Job: a conducting arm that carries two brushes, one at each end, and joins opposite foil sectors of a spinning disc in an electrostatic machine.

The arm sits on a fixed spindle, on an 8 mm seat. Along the spindle it has 2.9 mm between a thrust washer and the frame. It shares this with a curved spring washer, 16 mm across, that presses correctly in a 0.9 mm gap. The user turns the arm by hand and friction holds it. The sectors run from 66 to 128 mm from the axis and are widest near the outside. Each brush sits in a 6 mm round holder on the disc side, held by an M2.5 cheese-head screw from the other side. Allow 0.5 N of brush pressure along the spindle. Nothing may reach past the disc's rim, 135 mm from the axis. Conductors at up to 37.5 kV are close by, in dry room air. Quantity: 600 a year.

The spring washer needs 0.9 of the 2.9 mm, so the arm is 2 mm thick. A flat profile suits laser cutting from mild steel sheet. I polish the edges and paint the arm, but leave the seats bare so that current passes.

The brush holes are 117 mm from the axis, where the foil is near its full width. The round eyes are 13 mm across and end at 123.5 mm, inside the limit. Round ends also leak less charge than square ones.

The arm is symmetrical, so its own weight does not turn it. It is 20 mm wide at the spindle, with an 8.2 mm hole, which gives the spring washer a full seat. The broad boss ends 23 mm out. From there it tapers from 10 to 7.5 mm. With 0.5 N at the brush, that 94 mm length bends 0.5 × 94³ / (3 × 210 000 × 5.8) = 0.11 mm, which a soft brush takes up.

The model, in CadQuery:

```python
"""Neutralizer."""

import cadquery as cq

SMALL_HOLE = 2.9
ARM_R, ARM_T, ARM_EYE, ARM_WIDTHS, ARM_BOSS_L, ARM_SEAT = 117, 2, 13, (20, 17, 10, 7.5), 23, 8

middle, shoulder, root, tip = (w / 2 for w in ARM_WIDTHS)
eyes = [(-ARM_R, 0), (ARM_R, 0)]

arm = (
    cq.Workplane("XY")
    .polyline([(0, 0), (ARM_R, 0), (ARM_R, tip), (ARM_BOSS_L, root), (ARM_BOSS_L, shoulder), (0, middle)])
    .close()
    .extrude(ARM_T)
    .edges(cq.selectors.NearestToPointSelector((ARM_BOSS_L, shoulder, ARM_T / 2)))
    .fillet(3)
    .mirror("XZ", union=True)
    .mirror("YZ", union=True)
)
arm = arm.union(cq.Workplane("XY").pushPoints(eyes).circle(ARM_EYE / 2).extrude(ARM_T))
arm = arm.cut(cq.Workplane("XY").pushPoints(eyes).circle(SMALL_HOLE / 2).extrude(ARM_T))
arm = arm.cut(cq.Workplane("XY").circle((ARM_SEAT + 0.2) / 2).extrude(ARM_T))

result = arm
```
